Between a glass pane and a stainless flange in a vacuum window sits a flexible, gas-tight ring, and this is it. Measure heights from the edge of the flange's lip, on the chamber side. The lip is 0.5 mm thick with a 39.05 mm bore, and the two edges must end level to be welded. The flange's bore opens to 43 mm at 3 mm height and to 49.5 mm at 6 mm.

The pane is type 7056 glass, 48 mm across, with its underside at 7.4 mm; it will be fused on. Air presses it toward the chamber with 186 N. Glass grows about 5 ppm/K and the flange 17, bakes reach 150 °C, and little of that difference may reach the glass. Keep at least 34 mm of clear view, and plan for 600 pieces a year.

Kovar shrinks with this glass, so the seal itself stays almost free of strain, and the steel's movement has to be absorbed by bending. That sets a thin wall of 0.5 mm; 1 mm would be eight times as stiff. The air load allows it: acting 2.7 mm outside the cup wall's middle, it makes at most 6 × 186/(π × 40.5) × 2.7/0.5² = 95 MPa of bending.

The neck is 39 mm outside, a sliding fit in the lip, and leaves a 38 mm view. A 40° flare leads to a cup 41 mm outside, which stands 1 mm clear of the flange all round. The top turns out into a flat rim as wide as the pane, so one fixture bore centres both. Its flat band is 2.15 mm wide and sees 0.6 MPa, pressed shut by the air.

At 600 a year I spin it as a cup from 0.6 mm sheet, turn the outside to thickness and part it off. It never narrows toward its mouth, so it leaves the mandrel, and its bends are 1.6 mm at mid-wall.

The model, in build123d:

```python
"""Sleeve."""

import math
from build123d import *

FLANGE_H = 12
WELD_Z = 0.5
WALL = 0.5
VIEW_D = 38
NECK_H = 3.5
CUP_ID = 40
FLARE_ANGLE = 40  # from neck to cup
BEND_R = 1.6  # in the middle of the wall
GLASS_D = 48
GLASS_T = 3.5
GLASS_SUNK = 0.6  # under the air face, against scratches
GLASS_Z = FLANGE_H - GLASS_SUNK - GLASS_T
SLEEVE_H = GLASS_Z - WELD_Z


def sleeve_line():
    """The middle of the sleeve's wall: neck, flare, cup and flat rim."""
    neck, cup, rim = (VIEW_D + WALL) / 2, (CUP_ID + WALL) / 2, SLEEVE_H - WALL / 2
    flare_h = (cup - neck) / math.tan(math.radians(FLARE_ANGLE))
    return FilletPolyline((neck, 0), (neck, NECK_H), (cup, NECK_H + flare_h), (cup, rim), (GLASS_D / 2, rim), radius=BEND_R)


with BuildPart() as sleeve:
    with BuildSketch(Plane.XZ):
        with BuildLine():
            sleeve_line()
        trace(line_width=WALL)
    revolve(axis=Axis.Z)

result = sleeve.part
```
